- Clamps an upright post to the outer side of a horizontal arm. The post carries half of an instrument boom.
- Datum: centre of the arm's outer face, 50 mm high.
- Four M6 bolts come through the arm from inside, at ±24 mm along it and ±13 mm in height; each reaches 12 mm past the face.
- Post: aluminium tube, anodised or bare, 30 mm outside diameter, vertical. A collar of 42 mm diameter on the post must rest on the saddle, level with the arm's top.
- The post must slide in freely and then hold without play.
- Load: 90 N fore and aft, 474 mm above the datum, if the boom meets an obstacle; 80 N down always.
- Room: 56 mm out from the arm. A sensor's bracket passes there when its bar is slid in and the boom is low.
- Dust, dry weather. 6 a year.

For six pieces a year I mill the saddle from 6061 bar. It is 50 mm high, the same as the arm, so the post's collar rests at the right level.

The bore is 30.4 mm: 0.4 mm covers the tube's tolerance and both coats. A 3 mm slit on the outer side, with two M6 screws across it, takes up that play over the full height. The post's axis lies 21 mm from the arm, which leaves 5.8 mm of metal behind the bore.

The back is 66 mm wide for the four bolts, which screw into threads in the saddle, so no nuts are needed next to the post. The 90 N push gives 43 N m, or about 390 N of shear on each bolt at its 27 mm radius. From the back the body tapers to 30 mm over the lugs, with 8.5 mm root radii where they flex.

The model, in CadQuery:

```python
"""Post saddle. Bolted to the arm's outer face by four M6 bolts; two M6 screws draw its slit shut on the post.
The origin lies on the post's axis at mid-height, 21 mm out from the arm's face; x points away from the arm, z along the post."""

import cadquery as cq

ARM_H = 50
BAR_D = 30
BORE_PLAY, LEAD_IN, SLIT = 0.4, 0.5, 3  # room in the bore for the tube's tolerance and both coats, chamfer at the bore's ends, width of the slit
CLAMP_LUG, CLAMP_BLEND = 30, 8.5  # thickness over the two lugs of a slit, and their root radius
SADDLE_W, SADDLE_BACK, SADDLE_BASE, SADDLE_BOLTS = 66, 21, 14, (48, 26)  # post's seat on the arm
SADDLE_NECK, SADDLE_LUG_END, SADDLE_SCREW = 13, 30, 23
CLEAR = {3: 3.4, 4: 4.5, 5: 5.5, 6: 6.6, 8: 9}  # clearance holes


def saddle_body():
    half = [(-SADDLE_BACK, SADDLE_W / 2), (SADDLE_BASE - SADDLE_BACK, SADDLE_W / 2), (SADDLE_NECK, CLAMP_LUG / 2), (SADDLE_LUG_END, CLAMP_LUG / 2)]
    return (
        cq.Workplane("XY")
        .workplane(offset=-ARM_H / 2)
        .polyline([(x, -y) for x, y in half] + half[::-1])
        .close()
        .extrude(ARM_H)
        .edges("|Z")
        .filter(lambda e: abs(e.Center().x - SADDLE_NECK) < 0.1)
        .fillet(CLAMP_BLEND)
        .edges("|Z and (<X or >X)")
        .fillet(2)
    )


bore = BAR_D + BORE_PLAY
saddle = saddle_body()
for end in (">Z", "<Z"):
    saddle = saddle.faces(end).workplane(origin=(0, 0, 0)).cskHole(bore, bore + 2 * LEAD_IN, 90, depth=ARM_H)

saddle = saddle.cut(cq.Workplane("XY").box(BAR_D + 10, SLIT, 2 * ARM_H).translate((SADDLE_LUG_END, 0, 0)))

saddle = (
    saddle.faces("<X").workplane(origin=(0, 0, 0))
    .rarray(*SADDLE_BOLTS, 2, 2)
    .hole(6, SADDLE_BACK + SADDLE_NECK)
)

screws = cq.Workplane("XZ").pushPoints([(SADDLE_SCREW, s * SADDLE_BOLTS[1] / 2) for s in (-1, 1)])
saddle = saddle.cut(screws.circle(3).extrude(CLAMP_LUG))
saddle = saddle.cut(screws.circle(CLEAR[6] / 2).extrude(-CLAMP_LUG))

result = saddle
```
